The magnet ring of a frameless thruster motor needs something to sit on. Please measure forward from the front face of the shaft's 25 mm bearing, whose inner ring your part should hold in place (keep to 32 mm diameter there).

The shaft is 20 mm and ends at 52 mm, with an M8 thread in its end. A key 6 mm wide and 40 mm long, centred at 26 mm, stands 2.5 mm proud. The magnet ring has a 72 mm bore and must lie from 18 to 97 mm, running true within a 0.6 mm air gap. A wall with a 38 mm hole stands between 1 and 4 mm. Ahead of it you have 85 mm diameter, and length up to 110 mm.

Peak torque is 26 N m both ways, at up to 700 rpm. It's dry in there, with no corrosion to fear. One per vehicle, ten vehicles a year.

The air gap is only 0.6 mm, so bore and ring seat must run true to each other. A turned hub in aluminium 6061-T6 does that, and being dry it needs no coating.

The ring is bonded on a seat of 71.97 mm, which leaves 0.03 mm for adhesive. A 78 mm shoulder at 18 mm sets its position. Peak torque shears the bond by only 26,000 / 36 = 720 N over 17,900 mm², or 0.04 MPa.

At the back, a nose of 31 mm passes the 38 mm hole and presses on the bearing's inner ring. The 20 mm bore is 54 mm long, 2 mm more than the shaft reaches. A washer and an M8 screw in the shaft's end can therefore pull the hub hard against the bearing. A broached keyway runs the whole bore; the key presses on it with 2.6 kN / (34 × 2.5 mm) = 31 MPa.

The front is hollowed to 56 mm, which leaves an 8 mm wall under the magnets and room for that screw.

The part in CadQuery (millimetres):

```python
"""Rotor hub. z runs aft, and the bearing's front face, from which the brief measures forward, lies at z = -12."""

import cadquery as cq

MOTOR_STACK = 75
MOTOR_BORE = 72
STATOR_X = 3669
BELL_X = 3776
STEADY_Z = -12
HUB_BORE = 20
ROTOR_Z = STATOR_X - BELL_X - 2
HUB_WEB_Z = -66
KEY_W = 6
KEY_HUB_DEPTH = 2.8
EDGE = 0.5

# Rotor seat, flange and boss
hub = (
    cq.Workplane("XY", origin=(0, 0, ROTOR_Z))
    .circle((MOTOR_BORE - 0.03) / 2)
    .extrude(MOTOR_STACK + 4)
    .faces(">Z").workplane()
    .circle(78 / 2)
    .extrude(3)
    .faces(">Z").workplane()
    .circle(31 / 2)
    .extrude(STEADY_Z - (ROTOR_Z + MOTOR_STACK + 7))
)

# Shaft bore, and the hollow forward of the web
hub = (
    hub.faces("<Z").workplane()
    .hole(HUB_BORE)
    .faces("<Z").workplane()
    .hole(56, HUB_WEB_Z - ROTOR_Z)
)

# A chamfer on each square outer corner: shaft bore, flange, front end, boss
hub = hub.edges(cq.selectors.RadiusNthSelector(0)).chamfer(EDGE)
hub = hub.edges(cq.selectors.RadiusNthSelector(-1)).chamfer(EDGE)
hub = hub.faces("<Z").edges().chamfer(EDGE)
hub = hub.faces(">Z").edges(cq.selectors.RadiusNthSelector(-1)).chamfer(EDGE)

keyway = (
    cq.Workplane("XY")
    .rect(HUB_BORE / 2 + KEY_HUB_DEPTH, KEY_W, centered=(False, True))
    .extrude(ROTOR_Z)
)

result = hub.cut(keyway)
```
